- Tells a printer's home switch that the head is at the top of its travel.
- Datum: the flat back of the head's plate is x = 0, rearward positive; y runs from the head's centre; z is up from the nozzle's tip.
- The switch is inductive and senses steel up to 4 mm away. Its face stands at x = 6.5, from y 30 to 39. It must trip when z = 104 on the head reaches its middle; the head may rise 5 mm further.
- Two M3 screws from a probe bracket come through the plate at y 27, z 54 and 63. They end 3 mm behind it and need something to hold them.
- Clear space: x 0 to 6, y 20 to 42, z above 40.
- Yearly need: 200, for a dry workshop.

The switch wants steel, and the probe's screws want a thread behind the plate. One strip of S235 does both, cut by laser, tapped in a jig and zinc plated.

Thickness decides whether it works. The switch's face is 6.5 mm behind the plate, so a 2 mm strip would leave 4.5 mm, out of range. At 4 mm the gap is 2.5, well inside the range and still safe from touching. It also gives the M3 screws their full 3 mm, six turns of thread.

The strip spans y 22 to 39. It covers the whole width of the switch and takes in the screws at 27. Its top edge is at z = 104, where the switch must trip, and its lower end at 48 leaves 6 mm below the lower screw. Corners are rounded to 2 mm.

CAD program (CadQuery, mm):

```python
"""Z flag."""

import cadquery as cq

PROBE_Y = 27
PROBE_SCREWS = (54, 63)
FLAG_Y, FLAG_Z, FLAG_T = (22, 39), (48, 104), 4

# x from the head plate's back; steel, for the home switch to sense
flag = (
    cq.Workplane("YZ")
    .center(sum(FLAG_Y) / 2, sum(FLAG_Z) / 2)
    .rect(FLAG_Y[1] - FLAG_Y[0], FLAG_Z[1] - FLAG_Z[0])
    .extrude(FLAG_T)
    .edges("|X")
    .fillet(2)
    .copyWorkplane(cq.Workplane("YZ"))
    .pushPoints([(PROBE_Y, z) for z in PROBE_SCREWS])
    .circle(3 / 2)
    .cutBlind(FLAG_T)
)

result = flag
```
